Design the link between a glass disc and a stainless flange in a vacuum viewport that is baked to 350 °C about 120 times. From its seat as datum, the flange offers a socket 41.6 mm in diameter and 0.6 mm deep, with a step of 41 mm bore, on a lip 0.8 mm thick that thins to 0.5 mm at the socket; round it is a 51 mm bore that ends 10.6 mm from the seat. The disc, of sealing glass at 5.15 ppm/K, has a conical edge 25° from the axis, 44 mm across at 6.6 mm from the seat and widening away from it, with its outer face at 10.1 mm; both joints must hold ultra-high vacuum. Air presses the disc toward the seat with 175 N, a 40 mm view must stay clear, and the yearly need is 1,000.

Kovar expands almost as the glass does, so the disc can be fused in and the joint cools nearly free of stress. The steel grows about 12 ppm/K more, and the sleeve has to absorb its share of that by bending. Its wall is therefore only 0.5 mm. The neck's end is welded to the flange's step.

The neck is 41.5 mm outside, 0.1 mm under the socket, and 40.5 mm inside, just clear of the view. It then flares at 25° to match the disc's edge, so glass and metal touch all round and air pressure seats them. The bend has radii of 2 and 2.5 mm, which keep the wall even. The rim is 48.2 mm across and leaves 1.4 mm to the flange's bore.

A thousand a year is too few for drawing dies, so it is turned from tube in one chucking, inside first, while the wall is still stiff.

The part in FreeCAD (millimetres):

```python
"""Sleeve. z = 0 is the flange's back face, where its 51 mm bore ends.

The brief's datum, the seat, is at z = 10.6, and the brief's distances run from there toward -z.
"""

import FreeCAD as App
import Part
from FreeCAD import Vector
from math import cos, radians, sin, tan

FLANGE_T = 17
EDGE_BREAK = 0.2
RING_DEPTH = 3.5
LIP_L = 3.5
SOCKET_L = 0.6
NECK_BORE, WALL = 40.5, 0.5             # the thin wall bends and spares the glass
FLARE, FLARE_R = 25, 2                  # degrees from the axis, and the bend's inner radius
MOUTH_Z = 0.5                           # sleeve and glass end this far inside the back face
SEAT_D = 44                             # the glass's vacuum face: the fused rim lies 2 outside the view
GLASS_T = 3.5
RING_Z = FLANGE_T - RING_DEPTH
LIP_Z = RING_Z - LIP_L
WELD_Z = LIP_Z + SOCKET_L
NECK_D = NECK_BORE + 2 * WALL
TAPER = 2 * tan(radians(FLARE))         # diameter gained in a millimetre of flare
MOUTH_D = SEAT_D + TAPER * GLASS_T
RIM_D = MOUTH_D + 2 * WALL / cos(radians(FLARE)) - TAPER * EDGE_BREAK
INNER_BEND_Z = MOUTH_Z + (MOUTH_D - NECK_BORE) / TAPER
OUTER_BEND_Z = INNER_BEND_Z + WALL * tan(radians(FLARE / 2))


def half_section(*corners):
    """Corners of a round piece, from (diameter, z) to (radius, z)."""
    return [Vector(d / 2, 0, z) for d, z in corners]


def bend(radius):
    """Start, middle and end of a bend in the wall, from the neck to the flare."""
    x = NECK_D / 2 + FLARE_R
    z = OUTER_BEND_Z + FLARE_R * tan(radians(FLARE / 2))
    return [Vector(x - radius * cos(radians(a)), 0, z - radius * sin(radians(a)))
            for a in (0, FLARE / 2, FLARE)]


# neck, and the flare that seats the glass
mouth, rim, rim_top, neck_outer, neck_inner = half_section(
    (MOUTH_D, MOUTH_Z), (RIM_D, MOUTH_Z), (RIM_D, MOUTH_Z + EDGE_BREAK),
    (NECK_D, WELD_Z), (NECK_BORE, WELD_Z))
outer_bend = bend(FLARE_R)
inner_bend = bend(FLARE_R + WALL)
wall = Part.Wire([
    Part.LineSegment(mouth, rim).toShape(),
    Part.LineSegment(rim, rim_top).toShape(),
    Part.LineSegment(rim_top, outer_bend[2]).toShape(),
    Part.Arc(*reversed(outer_bend)).toShape(),
    Part.LineSegment(outer_bend[0], neck_outer).toShape(),
    Part.LineSegment(neck_outer, neck_inner).toShape(),
    Part.LineSegment(neck_inner, inner_bend[0]).toShape(),
    Part.Arc(*inner_bend).toShape(),
    Part.LineSegment(inner_bend[2], mouth).toShape(),
])
sleeve = Part.Face(wall).revolve(Vector(0, 0, 0), Vector(0, 0, 1), 360)

result = sleeve
Part.show(result)
```
